This piece links a drive wheel and a rear castor to the chassis of an indoor robot, and swings 5 degrees each way. 40 a year.

Datum: the axle's centre; distances are ahead or behind, up or down.

- Wheel carrier: a 54 mm round nose passes through at the axle. Four M5 screws on a 49.5 mm square clamp its 64 mm square flange to the inboard face.
- Pivot: a steel boss, 30 mm outside, 95 behind and 44 down, to be welded in.
- Castor bracket: two M8 screws, 150 and 200 behind, 32 down, on the inboard face.
- Upper stop: a 25 mm rubber buffer 45 ahead, its level underside 117 up. It must be met squarely after 5 degrees of upward swing.

Room: 21 mm between carrier flange and tyre. From 144 behind, the chassis lies overhead at axle height.

Load: 307 N on the tyre, 46 mm outboard of the inboard face, and 250 N of peak thrust there.

All interfaces lie in one plane, so a flat plate does the job: 8 mm S235, laser cut, tumbled to break its edges, welded to the boss and powder coated. It leaves 13 mm to the tyre, enough for the screw heads.

Between carrier and boss the plate is about 63 mm wide. The tyre pulls 42 mm outside the plate's middle. Its weight twists the plate with 12.9 N m, about 10 MPa, and peak thrust bends it with 10.5 N m, about 16 MPa. The tail is narrower, 32 mm. The tyre's weight, 95 mm ahead of the pivot, and its peak thrust at the floor, 56 mm below the pivot, bend the tail's root with at most 43.2 N m, about 32 MPa. S235 carries that many times over.

The head is 76 mm wide, which leaves 10 mm of metal outside the M5 holes. The tail is 32 mm high and its top lies 16 mm below the axle; swung up by 5 degrees, it still clears the chassis by about 6 mm.

A horn rises to the buffer. Its top is cut 5 degrees off level, so that it lies flat on the rubber at the end of the swing.

The model, in FreeCAD:

```python
"""Rocker."""

import FreeCAD as App
import Part
from FreeCAD import Vector

SIDES = (1, -1)  # ahead and behind, or up and down
WHEEL_D = 200
AXLE_Z = WHEEL_D / 2
BOLT_SQUARE = 49.5
NOSE_D = 54
PIVOT_X, PIVOT_Z, SWING = -95, 56, 5  # 5 degrees each way are 17 mm of hump or dip under the tyres; the foot and the crest of a 1:12 ramp take 12
ROCKER_T = 8
ROCKER_HEAD = 76
ROCKER_EYE = 46
TAIL_X, TAIL_Z, TAIL_H, TAIL_SCREWS = -214, 68, 32, (-150, -200)  # the castor's web is screwed to the rocker's tail
BOSS_D = 30
BUMP_D = 25
BUMP_T = 15
HORN_X = 45
BRIDGE_Z = 232


def grid(at, dx, dy):
    return [(at[0] + i * dx / 2, at[1] + j * dy / 2) for i in SIDES for j in SIDES]


def rocker_flat():
    """Seen from the side: x ahead, y up, from the floor 100 below the axle's centre. Four M5 screws clamp it to the wheel carrier; the top of its horn lies level when it meets its stop."""
    head, eye, low, high = ROCKER_HEAD / 2, ROCKER_EYE / 2, TAIL_Z - TAIL_H / 2, TAIL_Z + TAIL_H / 2
    pivot = Vector(PIVOT_X, PIVOT_Z, 0)
    swing = App.Rotation(Vector(0, 0, 1), -SWING)
    horn = [pivot + swing.multVec(Vector(HORN_X + end * (BUMP_D / 2 + 5), BRIDGE_Z - BUMP_T, 0) - pivot) for end in SIDES]
    points = [
        Vector(TAIL_X, low, 0),
        Vector(PIVOT_X - 1.5 * eye, low, 0),
        Vector(PIVOT_X - eye / 2, PIVOT_Z - eye, 0),
        Vector(PIVOT_X + eye / 2, PIVOT_Z - eye, 0),
        Vector(-head, AXLE_Z - head, 0),
        Vector(head, AXLE_Z - head, 0),
        Vector(head, AXLE_Z + head / 2, 0),
        *horn,
        Vector(0, AXLE_Z + head, 0),
        Vector(-head, AXLE_Z + head, 0),
        Vector(PIVOT_X - eye, high, 0),
        Vector(TAIL_X, high, 0),
    ]
    plate = Part.Face(Part.makePolygon(points + points[:1])).extrude(Vector(0, 0, ROCKER_T))
    plate = plate.makeFillet(4, [e for e in plate.Edges if e.BoundBox.ZLength > ROCKER_T / 2])

    holes = []
    for places, d in (
        ([(0, AXLE_Z)], NOSE_D + 0.3),
        ([(PIVOT_X, PIVOT_Z)], BOSS_D + 0.3),
        ([(x, TAIL_Z) for x in TAIL_SCREWS], 8.5),
        ([(x, AXLE_Z + z) for x, z in BOLTS], 5.5),
    ):
        holes += [Part.makeCylinder(d / 2, ROCKER_T + 2, Vector(x, y, -1)) for x, y in places]
    return plate.cut(holes)


BOLTS = grid((0, 0), BOLT_SQUARE, BOLT_SQUARE)

result = rocker_flat()
Part.show(result)
```
